Please design the reagent bottle for a hand-pumped dispenser that screws onto its neck. It holds 1 L below the shoulder, stands on the bench and carries a label.

Heights are measured down from the rim.
- Neck: GL45, thread 45 x 4, bore 30 mm, with 24 mm clear down to a bead 59 mm across. An adapter seals on the rim, 39 mm across.
- A filling tube, 6 mm across, hangs on the axis to 221.7 mm. It should reach nearly all the liquid without touching the floor.
- The nozzle delivers 150.5 mm from the axis, facing any way. Keep within 75 mm, so that vessels fit beside.

The hand presses down with 20 N or jerks up with 40 N. Contents, to be shielded from daylight: water, ethanol, bleach or hydrochloric acid, up to concentrated, at 15 to 40 °C. Empty: steam at 121 °C. We need 20,000 a year.

The contents decide the material: glass bears all four reagents and the steam, and an amber tint shields them from daylight. How much light it passes is to be tested.

The filling tube fixes the depth. With a 3.5 mm floor and a height of 227.5 mm, the tube's tip hangs 2.3 mm clear.

The body is a square of 100 mm with 3.5 mm walls, and holds 1 L at a depth of about 121 mm. A round body of that width has 6,793 mm² inside and would need 147 mm. The square's rounded corners reach 64 mm from the axis, so vessels have room.

The bottle is blown in two halves that part through opposite corners. The label band is sunk 1 mm into all four sides. Parted that way, every side slants to the pull and the band releases, and no seam crosses a label. The inside follows the band, so the wall stays even.

The model, in CadQuery:

```python
"""Bottle. Heights here rise from its underside at z = 0; the rim, the brief's datum, is at z = 227.5."""

import math

import cadquery as cq

GL45 = (45, 4)
BOTTLE_SIDE, BOTTLE_CORNER, BOTTLE_WALL, BOTTLE_H = 100, 16, 3.5, 227.5
LABEL_FROM, LABEL_TO, LABEL_DEPTH = 41, 137, 1
NECK_BORE, NECK_H, BEAD_D, BEAD_H = 30, 24, 59, 7.5
SHOULDER_R, SHOULDER_Z, SHOULDER_ROUND, WAIST_R, BEAD_Z = 66, 149, 42, 26, BOTTLE_H - NECK_H - BEAD_H
BOTTLE_HEEL = 5.5
HEEL_R = 57
HEEL_H = 9


def half_section(*points, rounds=None):
    """Half the section of a round piece, from (radius, height); rounds gives a radius for the corners of that number."""
    section = cq.Sketch().polygon([*points, points[0]])
    for corner, radius in (rounds or {}).items():
        section = section.vertices(cq.selectors.NearestToPointSelector((*points[corner], 0))).fillet(radius).reset()
    return section


def bottle_body(inset, outline):
    """A square with a sunk label band, cut to a round heel and shoulder. The mould parts through two corners."""
    levels = [(inset, 0), (LABEL_FROM - 1, 0), (LABEL_FROM + 1, LABEL_DEPTH), (LABEL_TO - 1, LABEL_DEPTH), (LABEL_TO + 1, 0), (BOTTLE_H + 2, 0)]
    sections = []
    for z, sunk in levels:
        side = BOTTLE_SIDE - 2 * (inset + sunk)
        square = cq.Sketch().rect(side, side, angle=45).vertices().fillet(BOTTLE_CORNER - inset - sunk).reset()
        sections.append(square.moved(cq.Location((0, 0, z))))

    def on_shoulder(edge):
        tangent = edge.tangentAt(0.5)
        return (
            edge.geomType() == "BSPLINE"
            and LABEL_TO + 2 <= edge.positionAt(0.5).z <= BOTTLE_H
            and math.hypot(tangent.x, tangent.y) > 0.5
        )

    turned = cq.Workplane("XZ").placeSketch(outline).revolve(360, (0, 0, 0), (0, 1, 0))
    return (
        cq.Workplane("XY")
        .placeSketch(*sections)
        .loft(ruled=True)
        .faces("<Z")
        .edges()
        .fillet(BOTTLE_HEEL - inset)
        .intersect(turned)
        .edges()
        .filter(on_shoulder)
        .fillet(14 - inset)
    )


def bottle_outside():
    neck, bead, top = GL45[0] / 2, BEAD_D / 2, BEAD_Z + BEAD_H
    return bottle_body(0, half_section((0, -1), (HEEL_R, -1), (SHOULDER_R, HEEL_H), (SHOULDER_R, SHOULDER_Z), (WAIST_R, BEAD_Z - 4), (WAIST_R, BEAD_Z),
                                       (bead, BEAD_Z + 1), (bead, top - 1), (neck, top), (neck, BOTTLE_H), (0, BOTTLE_H),
                                       rounds={3: SHOULDER_ROUND, 4: 4, 6: 2, 7: 2, 9: 0.8}))


bore, wall = NECK_BORE / 2, BOTTLE_WALL
room = half_section((0, 0.5), (HEEL_R - wall, 0.5), (SHOULDER_R - wall, HEEL_H + 1.5), (SHOULDER_R - wall, SHOULDER_Z - 1.5),
                    (WAIST_R - wall, BEAD_Z - 5.5), (WAIST_R - wall, BEAD_Z + 3), (bore, BEAD_Z + BEAD_H + 4), (bore, BOTTLE_H + 1), (0, BOTTLE_H + 1),
                    rounds={3: SHOULDER_ROUND - wall, 4: 7.5, 5: 6, 6: 6})

result = bottle_outside().cut(bottle_body(wall, room))
```
